Please design a spring-applied brake's magnet body. It carries the coil's flux and houses the release. Heights run from the pole face, angles from +X.

- Coil: bore 25.4, outside 42.4, length 15.7 mm, potted in. Its leads, already attached, leave at 90° through a rubber block 8.2 wide and 7.6 high.
- Armature: 57 mm across, facing the poles.
- Four 4.8 mm springs: radius 25, at 45° and every 90°, seats at 15.
- Three M3 screws from the pole side, 9 mm deep: radius 25.5, at 113°, 243°, 343°.
- On the axis, a 7.9 mm nut that slides, turns and must not tip; its 10.4 mm spring seats at 7.5.
- Three 5.5 mm balls: radius 15, at 22°, 142°, 262°, centres at 20.6, carrying 260 N.
- Stop pin, 3 mm: radius 25.5, at 264°, taking 326 N.
- Switch on the back: M2 screws at (−3, 24) and (6.5, 24).

Damp air, 100 °C; 30,000 yearly.

Flux decides the material: low-carbon C10C, cold forged with its groove and centre pocket, then annealed. Facing, milling of the lead slot, drilling, reaming, tapping and zinc plating follow.

The body matches the armature's 57 mm and is 21 mm high. Its groove, 25 to 43 mm and 16.5 deep, sinks the coil 0.8 mm below the poles for resin. The 4.5 mm floor gives the flux 2π × 12.5 × 4.5 = 353 mm² where it leaves the inner pole, less about 16 mm² for the ball pockets.

The 5.2 mm spring wells keep 0.9 mm of wall on both sides. Beyond the 11 mm pocket, an 8 mm guide runs for 13.5 mm, which keeps the nut from tipping. Ball pockets are drilled 5.6 mm with a 140° point.

The M3 holes are opened to 3.2 mm from the back, leaving 12 mm to tap. The lead slot, 8 × 8 mm, is open to the poles, so the coil drops in with its leads on. Two plain 4.5 mm holes also run right through.

The part in OpenSCAD (millimetres):

```openscad
// Magnet body.

$fn = 96;

FLANGE_T = 3;
SPACER_L = 8;
SPACER_R = 25.5;
SPACER_START = 113;
SPACER_STEP = 130;
SPACER_ANGLES = [for (k = [-1:1]) SPACER_START + k * SPACER_STEP];
SCREW_D = 3;
BODY_D = 57;
BODY_H = 21;
BODY_EDGE = 0.5;
HOLE_EDGE = 0.2;
GROOVE_ID = 25;
GROOVE_OD = 43;
GROOVE_DEPTH = 16.5;
FLOOR_R = 0.5;
POCKET_D = 11;  // the lever spring's seat
POCKET_DEPTH = 7.5;
GUIDE_D = 8;
WELL_D = 5.2;  // the brake springs' seats in the outer pole
WELL_DEPTH = 15;
WELL_R = 25;
WELL_ANGLES = [for (k = [0:3]) 45 + k * 90];
RELIEF_D = 3.2;  // opens the flange screws' threads to the back
RELIEF_DEPTH = 9;
SPARE_D = 4.5;  // two plain holes right through
SPARE_R = 24.5;
SPARE_ANGLES = [SPACER_START - 90, SPACER_START + 90];
LEAD_W = 8;  // a slot at the rear, open to the poles, so that the coil goes in with its leads on
LEAD_DEPTH = 8;
LEVER_GAP = 1.5;
SWING = 16;  // from drive to freewheel
OVERRUN = 4;  // past drive
PIN_R = SPACER_R;
PIN_D = 3;
PIN_PROUD = 5;
PIN_L = 12;
PIN_ANGLE = 270 - (SWING - OVERRUN) / 2;
END_PLAY = 0.6;  // over the nut's head in drive, room for all wear
RELEASE = 0.15;  // the armature's lift in freewheel
LIFT = END_PLAY + RELEASE;
BALL_D = 5.5;
BALL_R = 15;
BALL_POCKET = 5.6;
DRILL_POINT = 140;
BALL_ANGLES = [for (k = [0:2]) 270 - SWING / 2 + k * 120];
LAND_DEPTH = 0.1;
SWITCH_X = 1.75;
SWITCH_Y = 24;
SWITCH_PITCH = 9.5;
M2_D = 2;
M2_DEPTH = 5.5;
POLE_Z = FLANGE_T + SPACER_L;
BACK_Z = POLE_Z + BODY_H;
LEVER_Z = BACK_Z + LEVER_GAP;
BALL_Z = LEVER_Z + LAND_DEPTH + LIFT - BALL_D / 2;
eps = 0.01;

function polar(r, angle) = [r * cos(angle), r * sin(angle)];

BALL_DEPTH = BACK_Z - BALL_Z + BALL_D / 2 / sin(DRILL_POINT / 2);
WELLS = [for (a = WELL_ANGLES) polar(WELL_R, a)];
SPACERS = [for (a = SPACER_ANGLES) polar(SPACER_R, a)];
SPARES = [for (a = SPARE_ANGLES) polar(SPARE_R, a)];
BALLS = [for (a = BALL_ANGLES) polar(BALL_R, a)];
SWITCH_SCREWS = [for (k = [-1, 1]) [SWITCH_X + k * SWITCH_PITCH / 2, SWITCH_Y]];
PIN = polar(PIN_R, PIN_ANGLE);
PIN_DEPTH = PIN_L - PIN_PROUD + 1;
BLIND_HOLES = [
    [SPACERS, RELIEF_D, RELIEF_DEPTH],
    [BALLS, BALL_POCKET, BALL_DEPTH],
    [[PIN], PIN_D, PIN_DEPTH],
    [SWITCH_SCREWS, M2_D, M2_DEPTH]
];

// A blind hole from z = 0 down to the drill's point.
module drilled(d, depth) {
    point = d / 2 / tan(DRILL_POINT / 2);
    rotate_extrude()
        polygon([[0, eps], [0, -depth], [d / 2, point - depth], [d / 2, eps]]);
}

// A 90 degree countersink, d wide at z = 0, pointing down.
module countersink(d) {
    translate([0, 0, -d / 2])
        cylinder(h = d / 2 + eps, r1 = 0, r2 = d / 2 + eps);
}

module through_hole(d) {
    translate([0, 0, -eps])
        cylinder(h = BODY_H + 2 * eps, d = d);
}

// The section of a recess in the front, from x1 to x2, with a rounded floor.
module recess(x1, x2, depth) {
    below = 2 * FLOOR_R;
    offset(r = FLOOR_R)
        offset(delta = -FLOOR_R)
            translate([x1, -below])
                square([x2 - x1, depth + below]);
}

module blank() {
    rotate_extrude()
        difference() {
            polygon([
                [0, 0],
                [BODY_D / 2, 0],
                [BODY_D / 2, BODY_H - BODY_EDGE],
                [BODY_D / 2 - BODY_EDGE, BODY_H],
                [0, BODY_H]
            ]);
            recess(GROOVE_ID / 2, GROOVE_OD / 2, GROOVE_DEPTH);
            recess(-POCKET_D / 2, POCKET_D / 2, POCKET_DEPTH);
        }
}

module body() {
    difference() {
        blank();

        through_hole(GUIDE_D);
        for (row = [[SPARES, SPARE_D, SPARE_D], [SPACERS, SCREW_D, RELIEF_D]])
            for (p = row[0])
                translate(p) {
                    through_hole(row[1]);
                    translate([0, 0, BODY_H])
                        countersink(row[2] + 2 * HOLE_EDGE);
                }

        for (row = BLIND_HOLES)
            for (p = row[0])
                translate([p[0], p[1], BODY_H])
                    drilled(row[1], row[2]);

        for (p = SPACERS)
            translate(p)
                mirror([0, 0, 1])
                    countersink(SCREW_D + 2 * HOLE_EDGE);

        for (p = WELLS)
            translate([p[0], p[1], -eps])
                cylinder(h = WELL_DEPTH + eps, d = WELL_D);

        translate([-LEAD_W / 2, GROOVE_OD / 2 - 1, -eps])
            cube([LEAD_W, BODY_D - GROOVE_OD + 2, LEAD_DEPTH + eps]);
    }
}

body();
```
